In the head of a clean bench, mains parts stand on a steel deck between two upright end walls. This part closes the enclosure. Dimensions are from the enclosure's centre and the deck's top.
- The end walls are 175 mm wide and 70 mm high, with inner faces at 152.5 mm either side of centre. The long sides between them are open.
- Each wall has a 20 mm flange on top, turned outward, with an M4 nut on the centre line 164.5 mm from the centre.
- Cables leave through the end walls, 22 mm above the deck, and must be sheltered from drips.
- It keeps fingers, drips and dust out, and comes off only with a tool.
- Dusty room air flows past it. There is no load beyond handling.

Top and both long sides are open, so one sheet bent into an upturned U closes all three with two bends and no weld. I use 1.2 mm DC01, laser cut, bent and zinc plated.

The U is 180 mm wide outside and 177.6 inside, so it drops over the 175 mm walls with 1.3 mm to spare on each side. Its legs end 0.5 mm above the deck: the lid seats on the flanges and not on its own edges, and no finger gets under it.

It is 345 mm long, which covers both flanges to their ends and shelters the cables below them. Two 4.5 mm holes, 329 mm apart, take M4 screws outside the enclosed space, so a dropped screw cannot land among live parts.

The model, in CadQuery:

```python
"""Box lid. The origin is on the enclosure's centre, at the underside of the lid's top, 70 mm above the deck."""

import cadquery as cq

T = 1.2
M = T / 2
LIP = 20
CLEAR = {3: 3.4, 4: 4.5, 5: 5.5, 6: 6.6, 8: 9}  # holes by screw size
BOX = (180, 305)
BOX_H = 70
LID_HOLE = 12

LENGTH = BOX[1] + 2 * LIP
DEPTH = BOX_H - 0.5  # skirt below the underside of the top
BEND = 1.5 * T  # bend radius at the middle of the sheet

inside = (
    cq.Workplane("XY", origin=(0, 0, -DEPTH))
    .box(LENGTH, BOX[0] - 2 * T, DEPTH, centered=(True, True, False))
    .edges("|X and >Z")
    .fillet(BEND - M)
)

result = (
    cq.Workplane("XY", origin=(0, 0, -DEPTH))
    .box(LENGTH, BOX[0], DEPTH + T, centered=(True, True, False))
    .edges("|X and >Z")
    .fillet(BEND + M)
    .cut(inside)
    .faces(">Z")
    .workplane(origin=(0, 0, T))
    .pushPoints([(s * (BOX[1] / 2 + LID_HOLE), 0) for s in (-1, 1)])
    .hole(CLEAR[4])
)
```
